Four equal panels join edge to edge to form the outlet cone of a wall exhaust fan; 8,000 are needed a year, they must travel flat, and they live in sun, rain and ammonia. The cone's small end has an inside radius of 761 mm and a half angle of 8.6°, and a pair of moulded lips, 10 mm thick together, stands up through each panel as far as 55 mm from that end. Measured along the axis from the small end and round from the lips, M6 screws hold the panel to the fan's barrel at 37 mm (-45°, -12.5° and +12.5°), and M8 bolts carry a grill at 773 mm (-45° and 0°); fitters close the seams by hand with few bolts.

A cone unrolls, so I cut the panel flat from 2.5 mm black polypropylene by laser, with no forming tool. Wrapped cold, its skin strains by 2.5 / (2 × 761) = 0.16 %, which the sheet takes easily.

A plain lapped seam would need a long row of bolts to stay closed. I give the edges eleven fingers on a 73 mm pitch, six from one edge and five from the other. Each rises by one sheet thickness and lies on the outside of the next panel, so the edges hold each other and three M8 bolts are enough. The bolts sit 2.3° from the seam, which is 32 to 35 mm. The three bolted fingers therefore reach 46 mm past it, while the others stop at 30 mm. Finger tips are rounded to 8 mm so that they don't catch. Tears start at the fingers' roots, though, where plain cuts would leave sharp inner corners, so a 4 mm hole takes each of these corners away and leaves a 2 mm radius. A 2 mm fillet would fit the 2 mm gap beside the next panel's finger, but not the 1 mm step at the panel's ends.

A notch 32 mm wide and 62 mm deep clears the lips.

The model, in CadQuery:

```python
"""Cone panel, placed as in the fan: Z runs downstream along the axis, with the small end at Z = 435.
Angles run from +Y toward -X, and the lips stand at 45."""

from math import cos, radians, tan
import cadquery as cq

M8_HOLE = 9
M6_HOLE = 6.6
CONE_ANGLE, CONE_R, CONE_Z, CONE_LENGTH = 8.6, 761, 435, 800  # half angle; inside radius and place of the small end; slant length
CONE_T = 2.5  # gauge
SEAT_PLAY = 0.1  # between curved faces that bolts draw together
SEAM = -22.5  # angle of the first seam
TABS, TAB_GAP, TAB_CORNER = 11, 2, 8  # fingers of one seam, from each panel in turn
TAB_REACH, BOLTED_TAB_REACH, BOLTED_TABS = 30, 46, (2, 6, 10)
TAB_PITCH = CONE_LENGTH / TABS
TAB_RAMP, TAB_ROOT, SEAM_BOLT = 0.9, 1, 2.3  # degrees from the seam: where a finger leaves its panel, the holes at its root, and the row of bolts
ROOT_HOLE = 4  # takes away the sharp inner corner at each side of a finger's root
NOTCH_W, NOTCH_DEEP, NOTCH_CORNER = 32, 62, 6  # round the housing's lips
CONE_SCREWS, CONE_SCREW_Z = (-32.5, 0, 32.5), 472
GRILL_BOLT_Z = 1208


def radial(angle, r, z):
    """A place on the barrel: x downstream, y clockwise, z outward."""
    return cq.Location((0, 0, 0), (0, 0, 1), angle) * cq.Location(cq.Plane((0, r, z), (0, 0, 1), (0, 1, 0)))


def cone_r(z):
    return CONE_R + (z - CONE_Z) * tan(radians(CONE_ANGLE))


def on_cone(angle, z, out=0):
    """A place on the cone's inside face, or out from it: x along the slant, z square to the sheet."""
    return radial(angle, cone_r(z), z) * cq.Location((0, 0, 0), (0, 1, 0), -CONE_ANGLE) * cq.Location((0, 0, out))


TAB_LIFT = CONE_T + SEAT_PLAY
TAB_AT = [(k + 0.5) * TAB_PITCH for k in range(TABS)]
SEAM_BOLT_Z = [CONE_Z + TAB_AT[k] * cos(radians(CONE_ANGLE)) for k in BOLTED_TABS]
ROOTS = [  # angle and Z
    (seam - way * TAB_ROOT, CONE_Z + (TAB_AT[k] + side * (TAB_PITCH - TAB_GAP) / 2) * cos(radians(CONE_ANGLE)))
    for seam, way in ((SEAM, -1), (SEAM + 90, 1)) for k in range(int(way > 0), TABS, 2) for side in (-1, 1)
]
CONE_HOLES = [
    *[(a, CONE_SCREW_Z, M6_HOLE) for a in (0, CONE_SCREWS[2], 90 + CONE_SCREWS[0])],
    *[(a, GRILL_BOLT_Z, M8_HOLE) for a in (0, 45)],
    *[(a - SEAM_BOLT, z, M8_HOLE) for a in (SEAM, SEAM + 90) for z in SEAM_BOLT_Z],
    *[(a, z, ROOT_HOLE) for a, z in ROOTS],
]


def cone_section(angle, lift=0):
    plane = cq.Plane(on_cone(angle, CONE_Z, lift) * cq.Location((0, 0, 0), (1, 0, 0), 90))
    return cq.Workplane(plane).rect(CONE_LENGTH, CONE_T, centered=False).val()


def cone_sheet(section, angle, way=1):
    sheet = cq.Solid.revolve(section, [], angle, cq.Vector(0, 0, 0), cq.Vector(0, 0, way))
    return cq.Workplane(obj=sheet)


def cone_tabs(seam, way):
    """The fingers of one edge: they rise through the next panel's notches and lie on its outside."""
    foot = cone_section(seam - way * TAB_RAMP)
    top = cone_section(seam + way * TAB_RAMP, TAB_LIFT)
    ramp = cq.Workplane(obj=cq.Solid.makeLoft([foot, top], True))

    outline = cq.Sketch()
    for k in range(int(way > 0), TABS, 2):
        reach = BOLTED_TAB_REACH if k in BOLTED_TABS else TAB_REACH
        outline = outline.push([(TAB_AT[k], 0)]).rect(TAB_PITCH - TAB_GAP, 2 * reach).reset()
    outline = outline.vertices().fillet(TAB_CORNER).reset()
    fingers = cq.Workplane(cq.Plane(on_cone(seam, CONE_Z))).placeSketch(outline).extrude(10, both=True)

    return ramp.union(cone_sheet(top, 3, way)).intersect(fingers)


notch = (
    cq.Workplane(cq.Plane(on_cone(45, CONE_Z)))
    .placeSketch(cq.Sketch().rect(2 * NOTCH_DEEP, NOTCH_W).vertices().fillet(NOTCH_CORNER).reset())
    .extrude(10, both=True)
)

panel = (
    cone_sheet(cone_section(SEAM + TAB_RAMP), 90 - 2 * TAB_RAMP)
    .union(cone_tabs(SEAM, -1))
    .union(cone_tabs(SEAM + 90, 1))
    .cut(notch)
)

for a, z, d in CONE_HOLES:
    panel = panel.cut(cq.Workplane(cq.Plane(on_cone(a, z, -10))).circle(d / 2).extrude(20))

result = panel
```
